This bracket joins a monitor arm's head to the screen's quick-release hub. Datum: the tilt axis, x toward the screen, z up.

- Arm side: an eye 16 mm wide and 13 mm in radius, with a 24 x 1 mm friction washer on each face. An M8 x 30 bolt (head 14 x 4.4 mm), two disc springs (18 mm across, 2.3 mm high together) and a nut (13 mm across flats, 4 mm high) squeeze the joint with 1400 N. None may stand out sideways. Flat stops 14.5 mm from the axis limit tilt to 45 degrees down and 90 up.
- Hub: slides on from above. Its pocket is centred at z = 4, with its floor at x = 21.6; it is 40.4 mm wide, 4.3 mm deep and closed on top by a 24.05 mm radius. Rails leave 34.3 mm open. A sprung barb, 12 mm wide, catches 13.2 mm above the pocket's centre.

Screens weigh up to 8 kg. 100,000 a year.

One aluminium die casting combines a tongue for the hub with a fork for the eye. The tongue is 40 mm wide, 4 mm thick and rounded to 24 mm radius, so it fills the pocket with little play. A chamfer round its top leads the hub on. The barb springs into a window 18.4 mm wide, whose top edge is 13.5 mm above the pocket's centre.

Behind the tongue a frame, 33.4 mm wide at its root, passes between the rails. Its rear face is 14.5 mm from the tilt axis and meets the arm's stops.

Eye and washers make 18 mm, so the fork is 18.1 mm wide. As cast it has draft, so it is milled parallel for the washers to bear flat. The cheeks are 35 mm over their outsides. One has a round pocket that sinks bolt head and springs; the other holds the nut in a hexagonal one, so a single key sets the friction.

CAD program (FreeCAD, mm):

```python
"""Tilt bracket. z points from the tongue's face on the screen's side toward the arm, y is up from the hub's centre; the tilt axis is at y = -4, z = 21.5."""

from math import cos, radians, sin, tan
import FreeCAD as App
import Part
from FreeCAD import Vector

DRAFT = 1.5
PLAY = 0.1
fork_gap = 18.1
block_top = 16
tilt_z = 1.5
tilt_r = 13
tongue_w, tongue_t, tongue_r, tongue_foot, hub_rise, latch_y = 40, 4, 24, -19, 4, 13.5
frame_w, frame_top, frame_h, frame_flank, window_w, window_foot = 26, 18, 7, 3.7, 18.4, -11
cheek_y, cheek_r, cheek_round = 17.5, 12.5, 1.8
lead_in = 1.4
tilt_reach = frame_h + block_top - tilt_z
tilt_hole, tilt_bolt_l, tilt_head, tilt_nut = 8.1, 30, (14, 4.4), (13, 4)  # M8; head and nut: across and high
tilt_discs = 8.2, 18, 1, 1.15, 2  # pressed 0.7 in all: 1400 N, of which 350 close the fork; 5.5 N m on the tilt
tilt_stack = tilt_discs[3] * tilt_discs[4]
tilt_seat = cheek_y - tilt_head[1] - tilt_stack  # the floors of the cheeks' pockets: the bolt's head and tip lie flush
nut_seat = tilt_bolt_l - tilt_seat - tilt_stack - tilt_nut[1]


def lean(depth, draft):
    return depth * tan(radians(draft))


def boss(d, h, draft, origin=(0, 0, 0), direction=(0, 0, 1)):
    """A drafted round boss or core that stands on the origin."""
    return Part.makeCone(d / 2, d / 2 - lean(h, draft), h, Vector(*origin), Vector(*direction))


def on_arc(center, r, angle):
    return center[0] + r * cos(radians(angle)), center[1] + r * sin(radians(angle))


def rectangle(w, foot, top, z):
    points = [Vector(-w / 2, foot, z), Vector(w / 2, foot, z), Vector(w / 2, top, z), Vector(-w / 2, top, z)]
    return Part.makePolygon(points + points[:1])


def drafted_plate(w, foot, top, r, h, draft):
    """A plate on z = 0 with rounded corners, drafted all round."""
    x = w / 2 - r
    corners = ((x, foot + r), -90), ((x, top - r), 0), ((-x, top - r), 90), ((-x, foot + r), 180)
    sections = []
    for z in (0, h):
        corner_r = r - lean(z, draft)
        arcs = [
            Part.Arc(*[Vector(*on_arc(center, corner_r, start + turn), z) for turn in (0, 45, 90)])
            for center, start in corners
        ]
        edges = []
        for i, arc in enumerate(arcs):
            edges.append(Part.LineSegment(arcs[i - 1].EndPoint, arc.StartPoint).toShape())
            edges.append(arc.toShape())
        sections.append(Part.Wire(edges))
    return Part.makeLoft(sections, True, True)


def hexagon(across, x):
    """A hexagon around the tilt axis, with corners toward +y and -y."""
    corner_r = across / 2 / cos(radians(30))
    points = [Vector(x, *on_arc((-hub_rise, tilt_reach), corner_r, 60 * i)) for i in range(6)]
    return Part.makePolygon(points + points[:1])


def cheek_pockets():
    """The bolt's head and springs are sunk in the right cheek, its nut is captive in the left."""
    head = boss(tilt_discs[1] + 1.4, cheek_y - tilt_seat, 3.5, (cheek_y, -hub_rise, tilt_reach), (-1, 0, 0))
    nut_w = tilt_nut[0] + 2 * PLAY
    nut_depth = cheek_y - nut_seat
    mouth_w = nut_w + 2 * lean(nut_depth, 3.5)
    nut = Part.makeLoft([hexagon(nut_w, -nut_seat), hexagon(mouth_w, -cheek_y)], True, True)
    return head, nut


# the arcs of the tongue and the frame bound only their upper halves
lower_half = Part.makeBox(2 * tongue_w, tongue_w, frame_h + 1, Vector(-tongue_w, -tongue_w, 0))

tongue_arc = boss(2 * tongue_r, tongue_t, DRAFT)
arc_edge = max(tongue_arc.Edges, key=lambda e: e.CenterOfMass.z)
tongue_arc = tongue_arc.makeChamfer(lead_in - 0.3, [arc_edge])  # leads the hub on
tongue = drafted_plate(tongue_w, tongue_foot, 2 * tongue_r, 3, tongue_t, DRAFT)
tongue = tongue.common(tongue_arc.fuse(lower_half))

# the frame, sloped at its sides and top, and cut to the tongue's arc
low_foot, low_top = tongue_foot + 0.3, frame_top + frame_flank
high_foot = tongue_foot + 0.5
frame = Part.makeLoft(
    [
        rectangle(frame_w + 2 * frame_flank, low_foot, low_top, tongue_t),
        rectangle(frame_w, high_foot, frame_top, frame_h),
    ],
    True,
    True,
)
frame_limit = boss(2 * (tongue_r - lead_in + 0.2), frame_h + 1, 2).fuse(lower_half)
frame = frame.common(frame_limit)

# the cheeks run on from the frame's sides
eye = (-hub_rise, tilt_reach)
root = (frame_top - 1, frame_h + 3)


def on_side(point):
    return Vector(-frame_w / 2, *point)


root_start = on_side((frame_top - 1, frame_h))
root_end = on_side(on_arc(root, 3, -158))
eye_start = on_side(on_arc(eye, cheek_r, 22))
eye_end = on_side(on_arc(eye, cheek_r, 172))
cheek_foot = on_side((tongue_foot + 0.5, frame_h))
outline = [
    Part.Arc(root_start, on_side(on_arc(root, 3, -124)), root_end),
    Part.LineSegment(root_end, eye_start),
    Part.Arc(eye_start, on_side(on_arc(eye, cheek_r, 97)), eye_end),
    Part.LineSegment(eye_end, cheek_foot),
    Part.LineSegment(cheek_foot, root_start),
]
cheeks = Part.Face(Part.Wire([c.toShape() for c in outline])).extrude(Vector(frame_w, 0, 0))
fork = Part.makeBox(fork_gap, 2 * tongue_w, tilt_reach + tilt_r, Vector(-fork_gap / 2, -tongue_w, 0))
cheeks = cheeks.cut(fork)

cheek_boss = boss(2 * cheek_r, cheek_y - frame_w / 2, 3, (frame_w / 2, -hub_rise, tilt_reach), (1, 0, 0))
rim = max(cheek_boss.Edges, key=lambda e: e.CenterOfMass.x)
cheek_boss = cheek_boss.makeFillet(cheek_round, [rim])

# the hub's sprung barb catches under this window's top
window = drafted_plate(window_w, window_foot, latch_y, 1, frame_h, 3)

p = (
    tongue.fuse(frame)
    .fuse(cheeks)
    .fuse(cheek_boss)
    .fuse(cheek_boss.mirror(Vector(0, 0, 0), Vector(1, 0, 0)))
)
for pocket in cheek_pockets():
    p = p.cut(pocket)
p = p.cut(window)
p = p.cut(
    Part.makeCylinder(
        tilt_hole / 2, 2 * tilt_bolt_l, Vector(-tilt_bolt_l, -hub_rise, tilt_reach), Vector(1, 0, 0)
    )
)

result = p.removeSplitter()
Part.show(result)
```
